- Joins a fan's removable strut to a bracket inside a drone. Two stand side by side, 145 mm apart, under each of four fans; 40 a year.
- Datum: the floor of the strut's socket. The floor of the bracket's socket faces it, 101 mm away on the same axis.
- Both sockets are round, 16.2 mm, in printed plastic.
- The bracket end is bonded for good. The strut end must come apart, and an M5 bolt crosses it 13 mm from the datum.
- The fan's 45 N thrust tips the strut and pulls or pushes each peg with about 81 N.
- Fan vibration; some rain at the joint.

At 81 N almost any metal tube is strong enough, so fit and bolt hole decide this part. I take 15.875 × 1.5 mm tube in 6061-T6, which leaves 0.3 mm in the sockets: room for glue at one end and for sliding at the other.

Its axial stress is 81 / 68 = 1.2 MPa. The bolt bears on two walls with 81 / (2 × 1.5 × 5) = 5.4 MPa.

I saw it to 100 mm. Seated on the bracket's floor, it stays 1 mm short of the strut's, so the strut cannot be held up by the peg's end.

One 5.5 mm hole is drilled through both walls, 12 mm from the strut end. That matches the bolt and leaves 9 mm of tube beyond the hole. The other end stays plain for the bond.

CAD program (FreeCAD, mm):

```python
"""Peg along x. Its strut end is x = 0, 1 mm from the floor of the strut's socket."""

import FreeCAD as App
import Part
from FreeCAD import Vector

CLEAR = {3: 3.4, 4: 4.5, 5: 5.5, 6: 6.6}
CROSS_TUBE = (15.875, 1.5)  # diameter, wall
PEG_L = 100
PEG_BOLT = 12


def tube(size, start, end, holes=()):
    """Sawn tube along x, with cross holes (x, diameter, tilt from z toward y)."""
    diameter, wall = size
    base = Vector(start, 0, 0)
    along = Vector(1, 0, 0)
    outer = Part.makeCylinder(diameter / 2, end - start, base, along)
    bore = Part.makeCylinder(diameter / 2 - wall, end - start, base, along)
    length = outer.cut(bore)
    for x, d, tilt in holes:
        axis = App.Rotation(along, -tilt).multVec(Vector(0, 0, 1))
        length = length.cut(
            Part.makeCylinder(d / 2, 2 * diameter, Vector(x, 0, 0) - axis * diameter, axis)
        )
    return length


def make_peg():
    return tube(CROSS_TUBE, 0, PEG_L, [(PEG_BOLT, CLEAR[5], 0)])


result = make_peg()
Part.show(result)
```
